Design the closure for a reusable glass media bottle, 100,000 a year, to a low price. Taking the glass rim as datum, the neck has a GL45 thread (45 mm, pitch 4) from 6 to 19 mm below it and a collar that begins at 22. The bore is 30 mm, up to 30.3, with a 0.6 mm rounded mouth; the rim is flat from 31.2 to 37.2 mm across. A pouring lip 41.6 mm across stands 0.2 above the rim. GL45 asks for an inside depth of 23.6 mm. It must seal upside down at -40 °C, vent when half a turn open with at least one turn still engaged, and take 2.5 N m from a wet hand. Steam at 121 °C, ethanol and bleach all reach it.

Polypropylene stands the steam and the chemicals at a low price, and it is springy enough to be its own seal, which saves a liner. A plug with a 0.6 mm wall carries a crest 30.7 mm across. In a 30.3 bore at -40 °C about 0.15 mm of squeeze is left.

The plug reaches 1.5 mm into the mouth. Half a turn lifts it 2 mm, so it vents while two of the 2.5 engaged turns hold. A 1 mm wide land, 34.4 mm across, stops on the flat of the rim and keeps the ceiling 1.9 mm above the pouring lip.

The foot opens at 48 mm and narrows to a plain 46.6 bore that centres the cap before the thread catches. The thread itself is called up on a plain 45 mm bore. Outside, 40 flutes 0.8 mm deep give a wet hand its grip. They lean with the 1 degree draft and run out at the top. Eight pockets in the foot hold the moulding still while the threaded core unscrews.

The model, in CadQuery:

```python
"""Cap, its open foot down at z = 0; the glass rim is then at z = 21.5.

thread_z1, rim_z and cap_z are heights above the foot of the bottle.
"""

from math import radians, sin, tan
import cadquery as cq

thread_r = 45 / 2
pitch = 4
bore_r = 30 / 2
thread_z1 = 132.5
turns = 2.5
rim_z = 138.5
cap_z, cap_h, cap_round = 117, 26, 1.5
band_r, band_h, grip_r, draft = 54.4 / 2, 6.3, 51.8 / 2, 1
flutes, flute_r, flute_depth = 40, 2.2, 0.8
cap_depth, ceiling_round = 23.6, 0.8  # GL45 cap
entry_r, entry_h, centring_r = 24, 1.5, 23.3
land_r, land_w = 17.2, 1  # the stop and second seal, on the glass rim
plug_wall, plug_h, plug_lead = 0.6, 3.6, 25  # its tip is out of the mouth at half a turn
plug_press, crest_drop, crest_h = 0.35, 3, 0.2  # the seal, a side over the bore; tight in a 30.3 bore at -40 C
crest_rise = 0.2  # over the plug's root
dogs, dog_r, dog_d, dog_h = 8, 25.5, 1.4, 1.5  # pockets for the mould's fixed ring, while its sleeve unscrews
slope = tan(radians(draft))
cap_thread_z = thread_z1 - turns * pitch - cap_z
crest_r = bore_r + plug_press
plug_r = crest_r - crest_rise
plug_tip_r = plug_r - plug_wall + plug_h * slope  # inside


def section(corners):
    """The closed run of rounded corners, on the XZ plane; the first corner is sharp."""
    profile = cq.Workplane("XZ").moveTo(*corners[0][:2])
    for before, corner, after in zip(corners, corners[1:], corners[2:] + corners[:1]):
        x, z, r = corner
        if r == 0:
            profile = profile.lineTo(x, z)
            continue
        point = cq.Vector(x, z)
        back = (cq.Vector(*before[:2]) - point).normalized()
        ahead = (cq.Vector(*after[:2]) - point).normalized()
        half = back.getAngle(ahead) / 2
        start = point + back * (r / tan(half))
        middle = point + (back + ahead).normalized() * (r / sin(half) - r)
        end = point + ahead * (r / tan(half))
        profile = profile.lineTo(start.x, start.y).threePointArc((middle.x, middle.y), (end.x, end.y))
    return profile.close()


land_z, tip_z, crest_z = rim_z - cap_z, cap_depth - plug_h, cap_depth - crest_drop
outside = [
    (band_r, 0, 0), (band_r - band_h * slope, band_h, 0.4), (grip_r, band_h, 0),
    (grip_r - (cap_h - band_h) * slope, cap_h, cap_round), (0, cap_h, 0),
]
plug = [
    (0, cap_depth, 0), (plug_r - plug_wall, cap_depth, 0.6), (plug_tip_r, tip_z, 0),
    (crest_r - (crest_z - tip_z) * tan(radians(plug_lead)), tip_z, 0),
    (crest_r, crest_z, 0.3), (crest_r, crest_z + crest_h, 0.5), (plug_r, land_z, 1), (plug_r, cap_depth, 0.5),
]
land = [
    (land_r - land_w / 2 - 0.2, cap_depth, 0.6), (land_r - land_w / 2, land_z, 0),
    (land_r + land_w / 2, land_z, 0), (land_r + land_w / 2 + 0.2, cap_depth, 0.6),
]
skirt = [
    (thread_r, cap_depth, ceiling_round), (thread_r, cap_thread_z, 0),
    (centring_r - 0.1, cap_thread_z - 1, 1), (centring_r, entry_h, 1), (entry_r, 0, 0),
]
# One grip flute, leaning with the draft
flute = cq.Solid.extrudeLinear(
    cq.Wire.makeCircle(flute_r, cq.Vector(grip_r + flute_r - flute_depth, 0, band_h), cq.Vector(0, 0, 1)),
    [],
    cq.Vector(-slope * cap_h, 0, cap_h),
)
grip = cq.Workplane("XY").polarArray(0, 0, 360, flutes).eachpoint(lambda loc: flute.moved(loc))
# Pockets in the foot of the band
pockets = cq.Workplane("XY").polarArray(dog_r, 0, 360, dogs).circle(dog_d / 2).extrude(dog_h, taper=3)

cap = (
    section(outside + plug + land + skirt)
    .revolve(360, (0, 0, 0), (0, 1, 0))
    .cut(grip)
    .cut(pockets)
)

result = cap
```
